The vertical spindle of a rate table runs in a preloaded pair of 50 x 72 x 12 mm bearings, and this part holds their outer rings up in an aluminium housing, from below. Measured from the housing's lower face, the lowest outer ring lies nominally 1.0 mm up inside the 72 mm bore. Between that face and the part goes a shim, ground for each table to the gap measured there without it, 0.4 to 1.1 mm, less a nip of 0.02 mm; nominally it is 0.98 mm thick. Six M3 threads lie on a 78 mm circle. Only the ring's face outside 66 mm diameter may be touched. A 57.5 mm sleeve turns through the middle, and a magnet ring, 72 to 85.8 mm across, turns 6 mm below the housing's face. The part must come out through a motor bore of 87 mm. It carries 186 N downward, indoors; 60 are needed a year.

The rings must be nipped by a known, small amount. The shim, ground to the measured gap, makes up for an error in the lip's height, but not for a lip out of true with the flange, so it matters most that their two faces are parallel. I turn lip and flange from 7075 tube, lip first, in one chucking. Aluminium expands with the housing.

The lip stands 2.0 mm over the flange. Less the nominal 0.98 mm shim, it reaches 1.02 mm into a nominal gap of 1.0, which nips the rings by 0.02 mm. It touches only between 66 and 71.9 mm; inside that, the face is 1.02 mm lower and stays off the inner ring.

The flange is 86 mm across, to pass the 87 mm motor bore, and 3.5 mm thick. That leaves 1.5 mm to the magnets, so the six M3 screws are countersunk; cap heads would strike. Each carries 186/6 = 31 N of the weight. The 58.5 mm bore leaves 0.5 mm round the sleeve, a narrow gap that holds back coarse dirt without rubbing; fine dust can pass.

The model, in CadQuery:

```python
"""Gland, as fitted, with z upward; the housing's lower face is at z = 73."""

import cadquery as cq

CLEAR = {2: 2.4, 3: 3.4, 4: 4.5, 5: 5.5, 6: 6.6}  # ISO 273 medium
SUNK_HEAD = 6.72  # ISO 10642 M3
EDGE = 0.3
SHIM_GAP, NIP = 1, 0.02  # nominal; the shim is ground to the gap measured between flange and housing, 0.4 to 1.1, less the nip of the outer rings
SHIM_T = SHIM_GAP - NIP
STATOR_BORE = 87
AZ_OD = 72
AZ_INNER = 57.5
AZ_OUTER = 66
CEILING_Z = 73
BEARING_Z = 74
GLAND_D = STATOR_BORE - 1
GLAND_Z = 68.5
GLAND_SCREWS = (78 / 2, 30, 360, 6)  # radius, start, angle, count

GLAND_TOP = CEILING_Z - SHIM_T
BORE_R = (AZ_INNER + 1) / 2
FLANGE_R = GLAND_D / 2
SPIGOT_R = (AZ_OD - 0.1) / 2
SPIGOT_TOP = BEARING_Z + NIP

# half section, as points (radius, z)
GLAND_SECTION = [
    (BORE_R, GLAND_Z + EDGE),
    (BORE_R + EDGE, GLAND_Z),
    (FLANGE_R - EDGE, GLAND_Z),
    (FLANGE_R, GLAND_Z + EDGE),
    (FLANGE_R, GLAND_TOP - EDGE),
    (FLANGE_R - EDGE, GLAND_TOP),
    (SPIGOT_R, GLAND_TOP),
    (SPIGOT_R, SPIGOT_TOP - EDGE),
    (SPIGOT_R - EDGE, SPIGOT_TOP),
    (AZ_OUTER / 2, SPIGOT_TOP),
    (AZ_OUTER / 2, CEILING_Z),
    (BORE_R + EDGE, CEILING_Z),
    (BORE_R, CEILING_Z - EDGE),
]

underside = cq.Plane(origin=(0, 0, GLAND_Z), xDir=(1, 0, 0), normal=(0, 0, -1))

gland = (
    cq.Workplane("XZ")
    .polyline(GLAND_SECTION)
    .close()
    .revolve(360, (0, 0, 0), (0, 1, 0))
    .copyWorkplane(cq.Workplane(underside))
    .polarArray(*GLAND_SCREWS)
    .cskHole(CLEAR[3], SUNK_HEAD, 90)
)

result = gland
```
